Two motors under a robot finger drive its knuckle. This piece holds them and their reducers, and ties the finger to the palm. Datum: the knuckle's centre, z along the finger, x across, pads toward -y.

- Reducers: axes along x at y = ±11.2, z = -30.2. Fixed ring 20 mm across and 6.6 long, three M1.6 threads on a 16 mm circle. One enters from each side.
- Motors: 21.2 mm across, 10.4 long, 21.9 below the reducers, two M1.6 threads on a 15 mm circle. Each must shift 0.5 mm along its belt.
- Side plates lie on it at x = ±7.4, located by 2 mm dowels at y = 0, z = -39.3 and -61.2. Three M1.6 screws hold each, at y = 0, z = -44.3 and y = ±18.7, z = -20.3.
- Palm plate at y = -23: M2 screws at x = 0, z = -19.3 and x = ±3.5, z = -41.2.
- A circuit board lies under the foot, z = -64.1, with M1.6 screws at x = ±4.6, y = -2.3, and another behind, with M1.6 screws at x = 0, z = -19.3 and -41.2.
- Each reducer's belt pulls 79 N toward the knuckle in a stalled grasp, and 102 N while a motor speeds up, at a radius of 6.7 mm.
- 100 a year.

Both drives have to fit into 14.8 mm of width with their shafts parallel, which asks for accurately placed bores. It is milled from a block of 7075-T6, 46.5 mm deep with the ribs and 47.6 high.

The second drive is the first turned half round about z, so both sides are cut with nearly the same paths. Each motor lies in a 21.4 mm pocket, open on one side, against a 2 mm web on the other. Slots in the web give the 0.5 mm of belt travel. The motors' axes are 22.4 mm apart, so 1 mm of wall is left between the pockets.

Each reducer sits in a 20 mm bore, 8 deep, with a lead-in. It bears on a 2 mm web, and its screws come through from the far side. Belt torque is at most 102 N × 6.7 mm = 0.68 Nm, or 85 N shared by three screws on their 8 mm radius.

Ribs 0.5 mm high keep the rear board off the metal. The lower corners have a radius of 11.8 mm.

The part in FreeCAD (millimetres):

```python
"""Base housing."""

import math
import FreeCAD as App
import Part
from FreeCAD import Vector

X, Y, Z = Vector(1, 0, 0), Vector(0, 1, 0), Vector(0, 0, 1)
MOTOR_D = 21.2
MOTOR_FLANGE = 2.6
MOTOR_PILOT = 6
MOTOR_PCD = 15
REDUCER_D = 20
REDUCER_RING = 6.6
REDUCER_PCD = 16
LEAD_IN = 0.3

# cord and back are heights over the pulley's rim
SLOW_PITCH, SLOW_CORD, SLOW_BACK = 3, 0.38, 1.26  # 3GT, good for 80 N running: it pulls 64 N at the rated torque, 71 at the payload and 79 in a stalled grasp; 102 only while a motor speeds up
OUTPUT_TEETH = 14
KNUCKLE_TEETH = 16
FAST_CENTRES, MOTOR_SLIDE = 21.9, 0.5  # each motor slides in slots to tension its belt
RIM_T = 0.4
WEB = 2  # the wall that carries a motor
BASE_L, BASE_W, BASE_D, BASE_TOP, BASE_HEEL = 64.1, 24.66, 46, -16.5, 11.8
CORE, SIDE = 7.4, BASE_W / 2  # half widths of the housing and of the whole base
COLUMN, GEAR_Z, REDUCER_X = 11.2, -30.2, -6
MOTOR_Z = GEAR_Z - FAST_CENTRES
MOUNT_X, MOUNT_Z = 3.5, (-19.3, -41.2)
DOWEL_D = 2
DOWEL_Z = (-39.3, -61.2)
SIDE_SPOTS = [(0, -44.3), (-18.7, -20.3), (18.7, -20.3)]
HOOD_GAP = 0.3
SLEEVE_D = 11.4
IDLER_AT, IDLER_SLOT = (0, -16), (-3.5, 5)  # over the slot the belt's path goes from 113.5 to 109.5: 2.5 to take up, and 1.5 slack to put it on
FLEX_NOTCH = 5.5
BOARD_T, BOARD_RIB = 0.8, 0.5
BEVEL_BACK = 6.2
PLATE_T = 3.5
PITCH = {1.6: 0.35, 2: 0.4}
CLEARANCE = {1.6: 1.8}
HEADS = {1.6: (3, 0.1)}  # countersunk

LOGIC_Y = BASE_D / 2 + BOARD_RIB
PLATE_Y = -BASE_D / 2 - PLATE_T

# Screws in their places: d, length, grip, at, way.
# `way` points out of the work, and the thread begins `grip` below `at`.
SIDE_SCREWS = [(1.6, 8, SIDE - CORE, Vector(SIDE, y, z), X) for y, z in SIDE_SPOTS]
LOGIC_SCREWS = [(1.6, 4, BOARD_T, Vector(0, LOGIC_Y + BOARD_T, z), Y) for z in MOUNT_Z]
CONNECTION_SCREWS = [(1.6, 3, BOARD_T, Vector(x, -2.3, -BASE_L - BOARD_T), Z * -1) for x in (-4.6, 4.6)]
MOUNT_SCREWS = [(2, 8, PLATE_T, Vector(x, PLATE_Y, z), Y * -1) for x, z in [(0, MOUNT_Z[0]), (-MOUNT_X, MOUNT_Z[1]), (MOUNT_X, MOUNT_Z[1])]]


def bore(at, way, d, start, end):
    return Part.makeCylinder(d / 2, end - start, at + way * start, way)


def seat_for(at, way, d, depth):
    """A bore from `at` down, with its lead-in."""
    return [
        bore(at, way, d, -depth, 0),
        Part.makeCone(d / 2, d / 2 + LEAD_IN, LEAD_IN, at - way * LEAD_IN, way),
    ]


def slide_for(y, d, start, end):
    """A slot along the belt for a part of the motor."""
    r, h = d / 2, MOTOR_SLIDE / 2

    def point(u, v):
        return Vector(start, y + u, MOTOR_Z + v)

    edges = [
        Part.Arc(point(r, h), point(0, h + r), point(-r, h)).toShape(),
        Part.LineSegment(point(-r, h), point(-r, -h)).toShape(),
        Part.Arc(point(-r, -h), point(0, -h - r), point(r, -h)).toShape(),
        Part.LineSegment(point(r, -h), point(r, h)).toShape(),
    ]
    return Part.Face(Part.Wire(edges)).extrude(X * (end - start))


def motor_slots():
    slots = [slide_for(COLUMN, MOTOR_PILOT, -CORE, WEB - CORE)]
    for y in (COLUMN - MOTOR_PCD / 2, COLUMN + MOTOR_PCD / 2):
        slots.append(slide_for(y, CLEARANCE[1.6], -CORE, WEB - CORE))
    return slots


def oblong(x, y0, y1, z0, z1, low_r, high_r):
    """A face across x, with its lower and upper corners rounded."""
    def point(y, z):
        return Vector(x, y, z)

    a, b = low_r, high_r
    ka, kb = a * (1 - math.sqrt(0.5)), b * (1 - math.sqrt(0.5))
    edges = [
        Part.LineSegment(point(y0 + a, z0), point(y1 - a, z0)).toShape(),
        Part.Arc(point(y1 - a, z0), point(y1 - ka, z0 + ka), point(y1, z0 + a)).toShape(),
        Part.LineSegment(point(y1, z0 + a), point(y1, z1 - b)).toShape(),
        Part.Arc(point(y1, z1 - b), point(y1 - kb, z1 - kb), point(y1 - b, z1)).toShape(),
        Part.LineSegment(point(y1 - b, z1), point(y0 + b, z1)).toShape(),
        Part.Arc(point(y0 + b, z1), point(y0 + kb, z1 - kb), point(y0, z1 - b)).toShape(),
        Part.LineSegment(point(y0, z1 - b), point(y0, z0 + a)).toShape(),
        Part.Arc(point(y0, z0 + a), point(y0 + ka, z0 + ka), point(y0 + a, z0)).toShape(),
    ]
    return Part.Face(Part.Wire(edges))


def clear_for(d, grip, at, way):
    """A clearance hole, countersunk."""
    head, rim = HEADS[d]
    apex = head / 2 + rim
    return [
        bore(at, way, CLEARANCE[d], -grip - 0.05, 0.05),
        Part.makeCone(0.5, apex + 0.9, apex + 0.4, at + way * (0.5 - apex), way),
    ]


def tap_for(screws):
    """Tapped holes: blind with the thread 1.5 pitches past the tip and the core hole 1.6 past that."""
    holes = []
    for d, length, grip, at, way in screws:
        pitch = PITCH[d]
        end = length + 1.5 * pitch
        holes.append(bore(at, way, d, -end, -grip))
        holes.append(bore(at, way, d - pitch, -end - 1.6 * pitch, -end))
    return holes


def pulley_r(teeth):
    return teeth * SLOW_PITCH / math.tau - SLOW_CORD


OUTPUT_R, KNUCKLE_R = pulley_r(OUTPUT_TEETH), pulley_r(KNUCKLE_TEETH)


def slow_wheels(x, third):
    """The knuckle's pulley, a wheel like the output pulley at `third`, and the output pulley."""
    return [
        (Vector(x, 0, 0), KNUCKLE_R),
        (Vector(x, *third), OUTPUT_R),
        (Vector(x, COLUMN, GEAR_Z), OUTPUT_R),
    ]


def band(wheels, spare):
    """The face inside a belt round wheels (centre, r), counter-clockwise."""
    following = wheels[1:] + wheels[:1]
    runs = []
    for (a, ra), (b, rb) in zip(wheels, following):
        angle = math.degrees(math.acos((ra - rb) / (b - a).Length))
        out = App.Rotation(X, -angle).multVec((b - a).normalize())
        runs.append((a + out * (ra + spare), b + out * (rb + spare), out))
    edges = []
    for run, after, (centre, r) in zip(runs, runs[1:] + runs[:1], following):
        middle = centre + (run[2] + after[2]).normalize() * (r + spare)
        edges.append(Part.LineSegment(run[0], run[1]).toShape())
        edges.append(Part.Arc(run[1], middle, after[0]).toShape())
    return Part.Face(Part.Wire(edges))


def slow_belt_room():
    """With the tension wheel at the tight end of its slot."""
    wheels = slow_wheels(BEVEL_BACK - RIM_T, (IDLER_SLOT[0], IDLER_AT[1]))
    return band(wheels, SLOW_BACK + HOOD_GAP).extrude(X * CORE)


def train_room():
    """All that is cut for one drive of the knuckle."""
    reducer = Vector(REDUCER_X, COLUMN, GEAR_Z)
    face = reducer + X * (REDUCER_RING + WEB)
    cuts = [slide_for(COLUMN, MOTOR_D + 0.2, WEB - CORE, WEB + CORE)]
    cuts += motor_slots()
    cuts += seat_for(Vector(-CORE, COLUMN, GEAR_Z), X * -1, REDUCER_D, CORE + REDUCER_X + REDUCER_RING)
    cuts.append(bore(reducer, X, SLEEVE_D + 0.6, REDUCER_RING, REDUCER_RING + WEB))
    for degrees in (30, 150, 270):
        a = math.radians(degrees)
        spot = Vector(0, math.cos(a), math.sin(a)) * (REDUCER_PCD / 2)
        cuts += clear_for(1.6, WEB, face + spot, X)
    # room for the output pulley, open toward the motor
    cuts.append(bore(face, X, REDUCER_D + 1.2, 0, CORE))
    cuts.append(Part.makeBox(CORE, 6.4, FAST_CENTRES, face + Vector(0, -3.2, -FAST_CENTRES)))
    cuts.append(slow_belt_room())
    # the motor's flex leaves its flange here
    notch = oblong(-CORE, COLUMN - FLEX_NOTCH / 2, COLUMN + FLEX_NOTCH / 2, -BASE_L - 2, MOTOR_Z - 8, 1.6, 1.6)
    cuts.append(notch.extrude(X * (WEB + MOTOR_FLANGE)))
    cuts += tap_for(SIDE_SCREWS)
    return cuts


def make_base_housing():
    outline = oblong(-CORE, -BASE_D / 2, BASE_D / 2, -BASE_L, BASE_TOP, BASE_HEEL, 0.8)
    housing = outline.extrude(X * (2 * CORE))
    for z in MOUNT_Z:
        rib = Part.makeBox(2 * CORE, BOARD_RIB + 1, 3.8, Vector(-CORE, BASE_D / 2 - 1, z - 1.9))
        housing = housing.fuse(rib)
    housing = housing.removeSplitter()

    cuts = train_room()
    cuts += [tool.rotated(Vector(0, 0, 0), Z, 180) for tool in cuts]  # the second drive of the knuckle is the first, turned half round
    for z in DOWEL_Z:
        cuts += seat_for(Vector(CORE, 0, z), X, DOWEL_D, 2 * CORE)
    cuts += tap_for(MOUNT_SCREWS + LOGIC_SCREWS + CONNECTION_SCREWS)
    for tool in cuts:
        housing = housing.cut(tool)
    return housing.removeSplitter()


result = make_base_housing()
Part.show(result)
```
